The glass pane of a vacuum oven's door floats on four springs. A cushion at each corner must keep it off the steel. Sizes run from the corner of the glass, which is 10 mm thick and weighs 1.44 kg in all.

- Coil spring: 10.2 mm inside, 12 mm outside, axis 9.2 mm in from both edges. It pushes the pane backward with up to 16 N and must stay centred.
- Door sheet: 9.6 mm in front of the glass. The pane may move 3.8 mm towards it, then stops softly.
- Guide walls: 2.3 mm outside both edges.
- Retaining lip: 1 mm behind the glass, reaching 5 mm in over one edge. Its bend has a 1.2 mm inside radius.
- A gasket needs the back of the glass free from 5 mm inside the edges.
- One shape serves all four corners.
- The chamber behind works at up to 200 °C.
- Quantity: 2,400 a year.

Silicone stays soft at this heat, and compression moulding makes the whole pocket in one piece. The lips behind the glass are an undercut, but they are only 5 mm deep and stretch off the core.

The pad is 22 mm square. It puts 1 mm of rubber on both faces of the glass and 1.8 mm outside its edges, which leaves 0.5 mm to the guide walls. In front, the full square spreads the spring's push. Behind, only two 5 mm strips remain, so the gasket's area stays free. The outer rear edges are rounded to 1.2 mm to sit in the lip's bend.

A 9.5 mm boss centres the spring. It is 4.8 mm high, so it meets the door sheet after 9.6 - 1 - 4.8 = 3.8 mm. Its 5 mm bore leaves a 2.25 mm wall, near the thickness of the edges, so the rubber cures evenly.

The pad is symmetrical about its diagonal, so quarter turns fit it to every corner.

The model, in CadQuery:

```python
"""Corner pad.

The origin is on the spring's axis, at the pad's front face; z points to the door sheet.
The corner of the glass is at x = y = 9.2, and its front face at z = -1.
"""

import cadquery as cq

SHEET = 1.2
DOOR_T = 23
PANE_T = 10
PAD, PAD_EDGE, PAD_FACE, FLOAT = 22, 1.8, 1, 3.8
SPRING_L = DOOR_T - 2 * SHEET - 2 * PAD_FACE - PANE_T

pane = (
    cq.Workplane("XY", origin=(-PAD_EDGE, -PAD_EDGE, -PAD_FACE))
    .rect(PAD, PAD)
    .extrude(-PANE_T)
)
opening = (
    cq.Workplane("XY", origin=(-PAD_EDGE - 5, -PAD_EDGE - 5, -PAD_FACE))
    .rect(PAD, PAD)
    .extrude(-2 * PANE_T)
)
# centres the spring and ends the pane's float
boss = cq.Workplane("XY").circle(4.75).circle(2.5).extrude(SPRING_L - FLOAT)

pad = (
    cq.Workplane("XY")
    .rect(PAD, PAD)
    .extrude(-(PANE_T + 2 * PAD_FACE))
    .faces("<Z")
    .edges(">X or >Y")
    .fillet(1.2)
    .cut(pane)
    .cut(opening)
    .union(boss)
)

result = pad
```
